Each leg link of a small walking robot is a fork round its joint's housing. The inner side is driven; this part is the outer side, which only has to run true and carry its share.

Measured from the joint axis and the housing's outer face:
- a bearing 12 × 18 × 4 mm stands on the housing's journal, from 1 to 5 mm out; this part must keep it from moving outward;
- the fork's cross-member ends 2 mm out, with two M3 threads 32 mm from the axis and 9 mm apart;
- a belt pulley 26 mm across turns about the joint axis from 13 mm out, and this part must pass under it;
- on a thigh, the next link's like plate turns at the same height about an axis 50 mm from this one, and folds back to 60° from this arm;
- a 3 mm stop pin reaches 5 mm out and must meet a straight flank 8 mm from the link's centre line, at up to 1.4 N·m.

The foot's load is 20 N. Dry indoor use; 24 a year.

The part is flat, so it is laser-cut from 4 mm 6061, and only the bearing seat is bored. The screw holes are then drilled in a jig that locates in that seat, which keeps the 32 mm distance true.

From 2 mm out, a 4 mm plate ends at 6 mm. The seat is 3 mm deep and leaves a 1 mm lip with a 16.6 mm bore on the outside, which holds the bearing's outer ring. The plate passes 7 mm under the pulley. Screw heads on top reach 9 mm, but stay over 29 mm from the axis, well outside the pulley's 13 mm radius.

The head is 22 mm across and leaves 2 mm round the bearing. The arm is 16 mm wide, so either flank can meet the stop pin, over 3 mm of its thickness. It ends 35 mm from the axis, 4 mm short of the next link's head, and clears that link's folded arm by 1.4 mm. At 1.4 N·m the arm sees 1,400 / (4 × 16² / 6) = 8 MPa, so stiffness and the seat set the thickness.

CAD program (CadQuery, mm):

```python
"""Outer plate. x runs along the link from the joint axis; z runs outward from the plate's inner face, which is 2 mm out from the housing's."""

import cadquery as cq

CLEARANCE = {2: 2.4, 3: 3.4, 4: 4.5}
LEAD_IN = 0.3
SEAT_PRESS = 0.01
HOUSING_W = 30
LEG_BEARING_D = 18
LINK_L, LINK_W, LINK_HEAD_D = 50, 16, 22
OUTER_T = 4
OUTER_LIP = 1
OUTER_LIP_D = 16.6
CROSS_T = 6
CROSS_HALF = 4.5
LINK_END = LINK_L - HOUSING_W / 2
LINK_SPOTS = [(LINK_END - CROSS_T / 2, s * CROSS_HALF) for s in (1, -1)]


def link_blank():
    head = cq.Workplane("XY").circle(LINK_HEAD_D / 2).extrude(OUTER_T)
    arm = cq.Workplane("XY").box(LINK_END, LINK_W, OUTER_T, centered=(False, True, False))
    blank = head.union(arm)
    blank = blank.edges("|Z").edges("<X").fillet(LINK_HEAD_D / 2)
    return blank.edges("|Z and >X").fillet(1)


def seat(body, d, depth):
    """A fitting bore with its lead-in."""
    return (
        body.copyWorkplane(cq.Workplane("XY"))
        .circle(d / 2)
        .cutBlind(depth)
        .edges(cq.selectors.NearestToPointSelector((0, 0, 0)))
        .chamfer(LEAD_IN)
    )


part = seat(link_blank(), LEG_BEARING_D - SEAT_PRESS, OUTER_T - OUTER_LIP)
part = (
    part.copyWorkplane(cq.Workplane("XY"))
    .circle(OUTER_LIP_D / 2)
    .cutBlind(OUTER_T)
    .copyWorkplane(cq.Workplane("XY"))
    .pushPoints(LINK_SPOTS)
    .circle(CLEARANCE[3] / 2)
    .cutBlind(OUTER_T)
)

result = part
```
